- The turning base of a sensor head. It tilts by hand on a fixed upright plate and is then clamped.
- Datum: tilt axis and the plate's front face. Angles run from the horizontal.
- Plate: 8 mm thick with a 12 mm reamed bore. Two arc slots at 23.5 mm radius let M4 clamp screws through to a bow behind.
- In front: two sheet brackets with 4.5 mm holes at 23.5 mm radius, at 30°, 150°, 210° and 330°. The clamp screws use the upper two; the lower two only hold the brackets.
- Six sensor wires pass through the middle to a round plug, barbed for an 8 mm hole.
- Load: 1 kg, 61.5 mm below the axis, tilted up to 45°, braked at 3 m/s².
- 120 a year, dry room.

Tilt should be smooth and free of wobble, so the hub and the face that clamps on the plate must be square to each other. Both are turned with the bore in one chucking, from 6061 bar.

The hub is 11.96 mm, 0.04 mm under its bore. It is 7 mm long, so it ends 1 mm inside the 8 mm plate and never meets what lies behind. The 8 mm bore takes wires and plug and leaves a 2 mm wall.

At 57 mm across, the 5 mm disc keeps 2.75 mm of metal outside the 4.5 mm holes. The upper two are plain for the clamp screws. The lower two are tapped M4, so the brackets stay on when the clamp is loosened. Two more plain holes lie at top and bottom. All are drilled in a jig.

At 45° the load's weight gives 0.43 N·m and braking across the tilt axis another 0.13 N·m. Friction at 23.5 mm radius holds the sum, 0.56 N·m, easily.

The model, in build123d:

```python
"""Head disc. Origin on the tilt axis, at the disc's front face, 5 mm in front of the plate's; y runs toward the plate, z up."""

import math
from typing import NamedTuple
from build123d import *

RIGHT = (1, 0, 0)
FRONT = (0, -1, 0)
BACK = (0, 1, 0)
PITCH = {2.5: 0.45, 3: 0.5, 4: 0.7, 5: 0.8, 6: 1, 8: 1.25, 16: 1.5}
CLEAR = {2.5: 2.9, 3: 3.4, 4: 4.5, 5: 5.5, 6: 6.6}
RUN_OUT = 2  # pitches drilled beyond a blind thread
LEAD_IN = 0.4


class Holes(NamedTuple):
    """Equal holes: their mouths, the way into the metal, diameter and depth (of the thread, if tapped)."""

    at: list
    way: tuple
    d: float
    depth: float
    kind: str = "drilled"  # or tapped, reamed, milled, bored
    through: bool = False
    head: tuple = ()  # counterbore: diameter, depth
    sink: float = 0  # diameter of a 90 degree countersink or lead-in


def polar(radius, degrees):
    return radius * math.cos(math.radians(degrees)), radius * math.sin(math.radians(degrees))


CLAMP_ANGLES = (30, 150)
DISC_D, DISC_T, DISC_R, HUB_D, HUB_L, HUB_PLAY, WIRE_BORE = 57, 5, 23.5, 12, 7, 0.04, 8


def on_disc(angles, y):
    return [(x, y, z) for x, z in (polar(DISC_R, a) for a in angles)]


DISC_BORE = Holes([(0, DISC_T + HUB_L, 0)], FRONT, WIRE_BORE, DISC_T + HUB_L, "reamed", True, sink=WIRE_BORE + 2 * LEAD_IN)
DISC_PLAIN = Holes(on_disc((*CLAMP_ANGLES, 90, 270), 0), BACK, CLEAR[4], DISC_T, through=True)
DISC_TAPS = Holes(on_disc([-a for a in CLAMP_ANGLES], 0), BACK, 4, DISC_T, "tapped", True)


def facing(point, way, x=None):
    """The place at point whose z runs along way."""
    return Plane(point, x_dir=x or (BACK if abs(way[0]) > 0.9 else RIGHT), z_dir=way).location


def across(y):
    """The sketch plane (x, z) at y."""
    return Plane.XZ.offset(-y)


def half_section(points):
    """A closed (radius, z) outline to revolve about z."""
    with BuildSketch(Plane.XZ) as sketch:
        Polygon(*points, align=None)
    return sketch.sketch


def hole_shape(h):
    r = h.d / 2
    mouth = [(h.head[0] / 2, 0), (h.head[0] / 2, h.head[1]), (r, h.head[1])] if h.head else [(h.sink / 2, 0), (r, h.sink / 2 - r)] if h.sink else [(r, 0)]
    if h.through or h.kind in ("milled", "bored"):
        floor = [(r, h.depth), (0, h.depth)]
    elif h.kind == "tapped":
        core, deep = r - PITCH[h.d] / 2, h.depth + RUN_OUT * PITCH[h.d]
        floor = [(r, h.depth), (core, h.depth), (core, deep), (0, deep + 0.6 * core)]
    else:
        floor = [(r, h.depth), (0, h.depth + 0.6 * r)]
    with BuildPart() as shape:
        revolve(half_section([(0, 0), *mouth, *floor]), Axis.Z)
    return shape.part


def drill(*patterns):
    """Cuts the holes in the part that is being built."""
    for h in patterns:
        shape = hole_shape(h)
        with Locations(*[facing(p, h.way) for p in h.at]):
            add(shape, mode=Mode.SUBTRACT)


with BuildPart() as disc:
    with BuildSketch(across(0)):
        Circle(DISC_D / 2)
    extrude(amount=DISC_T, dir=BACK)
    with BuildSketch(across(DISC_T)):
        Circle((HUB_D - HUB_PLAY) / 2)
    extrude(amount=HUB_L, dir=BACK)
    chamfer(disc.faces().sort_by(Axis.Y)[-1].edges(), LEAD_IN)
    drill(DISC_BORE, DISC_PLAIN, DISC_TAPS)

result = disc.part
```
